The heel of a toy robot's boot rolls on this part, while driven wheels 61 mm further forward push and steer, so in a spin the heel is also dragged sideways over a hard floor. A fixed steel pin, 2 mm in diameter, carries it 8 mm above the floor, between two lugs 9.8 mm apart, and it comes through an opening in the sole, 9.8 x 16 mm, that lies 3.6 to 5.6 mm above the floor. It normally bears 1.5 N and must stand 25 N from a child's hand; 100,000 a year.

Sideways drag rules out a rubber tread: it would grip and hold the heel back in every spin. A bare acetal roller slides on the floor and also runs on the steel pin without a bush or grease.

The pin's height makes it 16 mm in diameter. I make it 9 mm wide, which leaves 0.4 mm to each lug. The bore is 2.2 mm, 0.2 more than the pin. Under 25 N the bore sees 25 / (2 x 9) = 1.4 MPa, so wear is no worry.

A solid roller would sink and cool slowly in the mould. Instead there is a 5 mm hub, a web 1.8 mm thick and a rim of about the same thickness. The halves of the mould meet in the middle plane, where the rim is 0.1 mm larger in radius than at its edges. That is the draft, and the slight crown helps in turning. The rim's edges are rounded by 0.6 mm.

The model, in FreeCAD:

```python
"""Roller, about its middle, which lies 8 mm above the floor; z runs along the pin, across the boot."""

import math
import FreeCAD as App
import Part
from FreeCAD import Vector

ROLLER_D = 16
ROLLER_W = 9
PIN_D = 2


def cornered(corners):
    """A closed outline of straights through corners (x, z) or (x, z, radius)."""
    ring = [Vector(c[0], 0, c[1]) for c in corners]
    bends = []
    for a, p, b, corner in zip(ring[-1:] + ring, ring, ring[1:] + ring[:1], corners):
        if len(corner) < 3:
            bends.append([p])
            continue
        u, v = (a - p).normalize(), (b - p).normalize()
        r = corner[2]
        half = u.getAngle(v) / 2
        bends.append([p + u * (r / math.tan(half)), p + (u + v).normalize() * (r / math.sin(half) - r), p + v * (r / math.tan(half))])
    edges = []
    for bend, following in zip(bends, bends[1:] + bends[:1]):
        if len(bend) > 1:
            edges.append(Part.Arc(*bend).toShape())
        edges.append(Part.makeLine(bend[-1], following[0]))
    return Part.Wire(edges)


def turned(profile):
    """A profile of (radius, height), revolved about the z axis."""
    return Part.Face(cornered(profile)).revolve(Vector(0, 0, 0), Vector(0, 0, 1), 360)


r, half = ROLLER_D / 2, ROLLER_W / 2
quarter = [(PIN_D / 2 + 0.1, half), (2.5, half), (2.6, 0.9), (r - 1.9, 0.9), (r - 1.8, half), (r - 0.1, half, 0.6)]
roller = turned([*quarter, (r, 0), *((x, -z, *rest) for x, z, *rest in reversed(quarter))])

result = roller
Part.show(result)
```
